- Guides the rod of a vacuum actuator where it leaves the steel casing, and stops the rod at the end of its outward stroke.
- Rod: 6 mm, stainless steel, up to 30 mm of stroke. It tilts by up to 2.7° as the lever it drives swings.
- Casing: 1 mm sheet with a 9 mm hole and a flat inner face round it. Outside, a plate lies flat on the casing, so nothing may stand out.
- An M6 thin nut on the rod, 10 mm across flats, lands on the guide from inside, pushed by up to 45 N of spring.
- The chamber behind it is open to the air, so no seal is needed.
- No grease in service; heat and dust from an engine bay.
- Three per turbocharger assembly: 120,000 a year.

Sintered bronze slides on a stainless rod without added grease, and a plain ring with a collar can be pressed to shape with almost no waste.

The bore is 6.6 mm. Over the guide's 3 mm length, a 2.7° tilt uses only 0.14 mm of the 0.6 mm play, so the rod doesn't jam.

A 9.08 mm spigot presses into the casing's 9 mm hole. It is 1 mm long, as thick as the sheet, so it ends flush with the outside.

The collar lies inside, 14 mm across and 2 mm thick. The nut therefore pushes it against the casing and never out of its hole. It is wider than the nut and spreads the spring's 45 N onto the sheet round the hole.

CAD program (OpenSCAD, mm):

```openscad
// Rod guide.

$fn = 96;

SHELL = 1;
GUIDE_T = 2;
GUIDE_R = 4.5;

GUIDE = [
    [3.3, 0],
    [3.3, -SHELL - GUIDE_T],
    [7, -SHELL - GUIDE_T],
    [7, -SHELL],
    [GUIDE_R + 0.04, -SHELL],
    [GUIDE_R + 0.04, 0]
];

rotate_extrude()
    polygon(GUIDE);
```
